A spring balancer swings on two trunnions at the rear of a robot's frame. This part holds the far trunnion.

Take the trunnion's axis as datum, x forward, z up. The trunnion carries a sealed spherical plain bearing: outer ring 62 mm across and 22 wide, inner ring 28 wide, so that it stands 3 mm proud on each side. The frame offers a flat milled face on a stub 30 mm thick, with corners at (−27, −76), (101, −76), (162, −187) and (21, −187). The outer ring's inboard face lies in the plane of that face. The part must come off sideways, so that the balancer can be lifted out.

The balancer pulls this trunnion with up to 16 kN, forward and 31° upward, and swings by about 40°. Coolant and chips reach it. We need 1,500 a year.

The load lies in the plane of the arm, so a flat plate does the job: 30 mm S235, flame-cut, with the bearing's seat bored. The outline is a 56 mm radius round the bearing that widens into a foot over the frame's stub.

The horizontal 13.7 kN acts 98 mm above the upper screws, and the upward 8.2 kN acts 47 mm behind the middle of the section there. Together they make 1.7 kN m, which gives about 25 MPa across its 130 mm, holes counted.

The seat is cut 22 deep from the balancer's side. A 56 mm relief behind it clears the inner ring, and 3.5 mm of plate stays closed, which keeps chips off the bearing's outboard side. Toward the balancer the seat is open, and there the bearing's own seals keep them out. Six M12 screws clamp the foot, with their heads sunk 13 mm. Two 12 mm dowels bring the arm back to the same place after service. Two plain 9 mm holes take fixture screws.

The model, in FreeCAD:

```python
"""Far cradle arm. The origin is on the trunnion's axis, in the plane of the frame's milled face; x points forward, y down and z away from the balancer."""

import math
import FreeCAD as App
import Part
from FreeCAD import Vector

UP = Vector(0, 0, 1)
CLEARANCE = {3: 3.4, 4: 4.5, 5: 5.5, 6: 6.6, 8: 9, 10: 11, 12: 13.5, 16: 17.5, 24: 25}
COUNTERBORE = {5: 10, 6: 11, 8: 15, 10: 18, 12: 20, 16: 26}
SNUG = 0.02  # between a bearing or a bush and what it is pressed into
CLAMP_HOLE = 9  # takes a fixture screw


def polar(r, angle, about=(0, 0)):
    return about[0] + r * math.cos(math.radians(angle)), about[1] + r * math.sin(math.radians(angle))


def arcs(circles):
    """A belt runs counter-clockwise round circles (x, y, r): each circle with the angles at which the belt meets and leaves it."""
    normals = []
    for (x0, y0, r0), (x1, y1, r1) in zip(circles, circles[1:] + circles[:1]):
        normals.append(math.degrees(math.atan2(y1 - y0, x1 - x0) - math.acos((r0 - r1) / math.hypot(x1 - x0, y1 - y0))))
    return [(c, a, a + (b - a) % 360) for c, a, b in zip(circles, normals[-1:] + normals[:-1], normals)]


def outline(circles):
    bows = [[Vector(*polar(c[2], t, c), 0) for t in (a, (a + b) / 2, b)] for c, a, b in arcs(circles)]
    edges = []
    for p, q in zip(bows, bows[1:] + bows[:1]):
        edges += [Part.Arc(*p).toShape(), Part.makeLine(p[2], q[0])]
    return Part.Face(Part.Wire(edges))


CRADLE_T = 30
EYE_BEARING, BEARING_LIP = (40, 62, 28), 3  # GE40, at the eye and both trunnions; its inner ring stands out of the outer one by the lip
CRADLE_OUTLINE = [(0, 0, 56), (28, -172, 12), (136, -172, 12)]
CRADLE_POINTS = [(22, -98), (62, -98), (40, -162), (67, -162), (94, -162), (121, -162)]
CRADLE_SCREW, CRADLE_GRIP = 12, 17
CRADLE_CLAMPS = [(x, -130) for x in (36, 84)]
CRADLE_DOWELS = [(x, -130) for x in (16, 104)]
DOWEL_D, DOWEL_LENGTH = 12, 24  # ISO 2338 pins, half their length to each side of a joint face
OUTER_RING = EYE_BEARING[2] - 2 * BEARING_LIP


def make_near_cradle_arm():
    arm = outline(CRADLE_OUTLINE).extrude(UP * CRADLE_T)
    cuts = [Part.makeCylinder(CLAMP_HOLE / 2, CRADLE_T, Vector(x, y, 0)) for x, y in CRADLE_CLAMPS]

    # bearing seat, with its lead-in chamfer
    seat_r = (EYE_BEARING[1] - SNUG) / 2
    cuts.append(Part.makeCylinder(seat_r, OUTER_RING))
    cuts.append(Part.makeCone(seat_r + 1, seat_r, 1))
    # relief for the inner ring
    cuts.append(Part.makeCylinder((EYE_BEARING[1] - 6) / 2, BEARING_LIP + 1.5, Vector(0, 0, OUTER_RING)))

    for x, y in CRADLE_POINTS:
        cuts.append(Part.makeCylinder(CLEARANCE[CRADLE_SCREW] / 2, CRADLE_T, Vector(x, y, 0)))
        cuts.append(Part.makeCylinder(COUNTERBORE[CRADLE_SCREW] / 2, CRADLE_T - CRADLE_GRIP, Vector(x, y, CRADLE_GRIP)))

    # the drill runs 2 mm past the reamed depth
    for x, y in CRADLE_DOWELS:
        cuts.append(Part.makeCylinder((DOWEL_D + 0.05) / 2, DOWEL_LENGTH / 2 + 1 + 2, Vector(x, y, 0)))

    for tool in cuts:
        arm = arm.cut(tool)
    return arm.removeSplitter()


result = make_near_cradle_arm().mirror(Vector(0, 0, 0), Vector(0, 1, 0))
Part.show(result)
```
